Three sliding jaws in a gripper need a roof that holds them down and lets their finger pads through. Heights are from the joint with the body below, angles from jaw 1.

- Jaws at 0, 120 and 240°, rising to 9.98 mm: heads 19.95 mm wide, tails opposite 7.95 mm. The upper edges along both are chamfered 0.5 mm. The body guides them sideways.
- Finger pads: 11.7 mm wide, tops at 13.2 mm, running from radius 22 mm to the rim and moving 2.5 mm inward. Fingers sit on them and must clear the cover.
- A slider below, 52 mm across, rises to 2.5 mm.
- Body: 85 mm across. On a 70 mm circle it has M4 threads 45 and 90° past each jaw, and 4 mm dowels standing 5 mm high at 76 and 196°. M5 mounting bolts pass through 30° past each jaw.
- Each jaw pushes up with 800 N at its tail, or 380 N beside its pad.
- Oil must reach the jaws from the front.
- Quantity: 300 a year.

The roof is thin and the jaws rub on it under load, so I use C45 steel, hardened. The disc is turned from bar and its channels are milled. After hardening, joint face and ceiling are ground in one holding, because their distance sets the jaws' height play.

The cover is 13 mm thick, 0.2 mm below the pads. With the ceiling at 10 mm, 3 mm of roof is left. The six wedges between the channels stiffen it. The channels run right through so the wheel can pass. At 20.2 and 8.2 mm they are wider than the jaws, which leaves side guidance to the body. Their roots have 0.5 mm radii.

Each pad slot is 12 mm wide and ends at radius 18.5 mm, about 1 mm behind the closed pad. Oil dropped into that gap runs along a shallow groove in the ceiling. A 53 mm recess, 3.5 mm deep, clears the raised slider.

The model, in CadQuery:

```python
"""Cover."""

from math import cos, radians, sin, tan
import cadquery as cq

outer_d = 85
cover_h = 13
bolt_circle_r = 35
edge_break = 0.3
jaw_angles = (0, 120, 240)
mount_angles = [a + 30 for a in jaw_angles]
cover_screw_angles = [a + b for a in jaw_angles for b in (45, 90)]
cover_dowel_angles = [a + 76 for a in jaw_angles[:2]]
mount_hole_d = 5.5
mount_cbore_d = 9
mount_cbore_depth = 6
drill_point = 140
mouth = 0.2  # chamfer on tapped and reamed holes
screw_hole_d = 4.5
screw_cbore_d = 8
cover_cbore_depth = 4.4
dowel_d = 4
dowel_slip_depth = 5.5
dowel_play = 0.1  # the holes are so much wider than the dowels
ream_stock = 0.2
ream_runout = 1
oil_groove_d = 2.5
oil_groove_depth = 0.3
oil_groove_r = 33  # outer end of the ceiling's grooves, above the tails
root_fillet = 0.5  # in the corners of hardened faces
lip_t = 3
cover_ease = 0.2  # its channels are so much wider: the body alone guides the jaws sideways
crown_room_d = 53  # for the tips of the raised slider
crown_room_depth = 3.5
rim_break = 0.2
slot_end_r = 18.5
slot_relief_d = 1  # as wide as the corner that the smallest end mill leaves
slot_relief_inset = 0.2
head_w = 20
tail_w = 8
pad_start_r = 22
pad_w = 12


def on_bolt_circle(angles, z=0):
    return [(bolt_circle_r * cos(radians(a)), bolt_circle_r * sin(radians(a)), z) for a in angles]


def point_len(d):
    return d / 2 / tan(radians(drill_point / 2))


def turned(profile):
    """A solid of revolution about Z from its (radius, z) corners."""
    return cq.Workplane("XZ").polyline(profile).close().revolve(360, (0, 0), (0, 1))


def blind_hole(d, depth, drill_d, drill_depth):
    """A tapped or reamed hole up from z = 0, with its chamfer and the drilled hole beyond it."""
    return turned([(0, 0), (d / 2 + mouth, 0), (d / 2, mouth), (d / 2, depth), (drill_d / 2, depth),
                   (drill_d / 2, drill_depth), (0, drill_depth + point_len(drill_d))])


def reamed_hole(d, fit, depth):
    return blind_hole(d + fit, depth, d - ream_stock, depth + ream_runout)


def lane(width, top, corner):
    """A lane below a ceiling, from the axis outward along X."""
    return (
        cq.Workplane("XY", origin=(0, 0, top - outer_d))
        .box(outer_d, width, outer_d, centered=(False, True, False))
        .edges("|X and >Z")
        .fillet(corner)
    )


def oil_groove(start, end):
    """A shallow round groove along X, with round ends, in a face that looks down from z = 0."""
    r = oil_groove_d / 2
    k = r * sin(radians(45))
    return (
        cq.Workplane("XY", origin=(0, 0, oil_groove_depth - r))
        .moveTo(start - r, 0)
        .threePointArc((start - k, k), (start, r))
        .lineTo(end, r)
        .threePointArc((end + k, k), (end + r, 0))
        .close()
        .revolve(360, (0, 0), (1, 0))
    )


def around(tool):
    """The tool once for each jaw."""
    return [tool.rotate((0, 0, 0), (0, 0, 1), a) for a in jaw_angles]


r, ceiling = outer_d / 2, cover_h - lip_t
dowel_hole = reamed_hole(dowel_d, dowel_play, dowel_slip_depth)
# A wide lane for the head and a narrow one for the tail
jaw_channel = lane(head_w + cover_ease, ceiling, root_fillet).union(
    lane(tail_w + cover_ease, ceiling, root_fillet).rotate((0, 0, 0), (0, 0, 1), 180)
)
oilway = oil_groove(-oil_groove_r, pad_start_r).translate((0, 0, ceiling))

cover = (
    cq.Workplane("XY")
    .circle(r)
    .extrude(cover_h)
    .edges(">Z")
    .chamfer(rim_break)
    .cut(cq.Workplane("XY").circle(crown_room_d / 2).extrude(crown_room_depth))
)

# The channels run through, for the grinding wheel; the six wedges left between them stiffen the roof
for channel in around(jaw_channel):
    cover = cover.cut(channel)
cover = cover.edges("<Z").chamfer(edge_break)
for groove in around(oilway):
    cover = cover.cut(groove)

# Slots for the finger pads, with a relief in each corner
pad_slot = (
    cq.Workplane("XY", origin=(slot_end_r, 0, ceiling))
    .rect(r, pad_w, centered=(False, True))
    .extrude(lip_t)
    .rarray(1, pad_w - 2 * slot_relief_inset, 1, 2)
    .circle(slot_relief_d / 2)
    .extrude(lip_t)
)
for slot in around(pad_slot):
    cover = cover.cut(slot)

# Bolt circle
cover = (
    cover.pushPoints(on_bolt_circle(mount_angles, cover_h))
    .cboreHole(mount_hole_d, mount_cbore_d, mount_cbore_depth)
    .pushPoints(on_bolt_circle(cover_screw_angles, cover_h))
    .cboreHole(screw_hole_d, screw_cbore_d, cover_cbore_depth)
)
for point in on_bolt_circle(cover_dowel_angles):
    cover = cover.cut(dowel_hole.translate(point))

result = cover
```
